Free play in a motorcycle clutch is set by this piece, which passes through a hollow stem and meets the end of an 8 mm steel push rod. From the stem's outer end, an M6 × 1 thread runs 15 mm deep, followed by a 5 mm hole. The rod's end lies 37.8 mm from that same end, and must be followed 1 mm further in and 1.5 mm out. A 3 mm locknut tightens on the stem's end, and a cover plate lies 6 mm outside it.

The owner turns the piece with a screwdriver from outside. It carries 1,000 N from the rod, with a proof load of 1,500 N, and the rod may turn against it. It works in grease; 40,000 are required a year.

The rod rubs on the tip under 1,000 N, so the tip must be hard, while the rest only has to hold a thread. Case-hardened 16MnCr5 gives both, with the tip at 58 HRC.

The piece is 42 mm long. With the rod's end at 37.8 mm, its slotted end stands 4.2 mm outside the stem. Turned 1 mm in, it still fills the 3 mm locknut; turned 1.5 mm out, it is nominally 0.3 mm clear of the cover plate.

The M6 thread is 17 mm long, and at least 11 mm of it is always engaged in the stem. Beyond it a 4.8 mm nose passes through the tapped hole and the 5 mm bore, so the piece can be screwed in from outside. At proof load the nose sees 1,500 / 18.1 = 83 MPa.

The nose is extruded in one cold-heading blow and the thread rolled. A sawn slot, 1 mm wide and 1.6 mm deep, takes the screwdriver.

The model, in CadQuery:

```python
"""Adjuster. Its slotted end is z = 0; its hard nose meets the end of the push rod."""

import cadquery as cq

ADJUSTER_D = 6
ADJUSTER_L = 42
ADJUSTER_THREAD = 17
NOSE_D = 4.8
SLOT_W = 1
SLOT_H = 1.6


def adjuster_profile(thread=ADJUSTER_D):
    r, nose = thread / 2, NOSE_D / 2
    return [(0, 0), (r, 0), (r, ADJUSTER_THREAD), (nose, ADJUSTER_THREAD + 1), (nose, ADJUSTER_L - 0.3), (nose - 0.3, ADJUSTER_L), (0, ADJUSTER_L)]


adjuster = (
    cq.Workplane("XZ")
    .polyline(adjuster_profile())
    .close()
    .revolve(360, (0, 0, 0), (0, 1, 0))
)
slot = cq.Workplane("XY").box(ADJUSTER_D + 1, SLOT_W, SLOT_H, centered=(True, True, False))

result = adjuster.cut(slot)
```
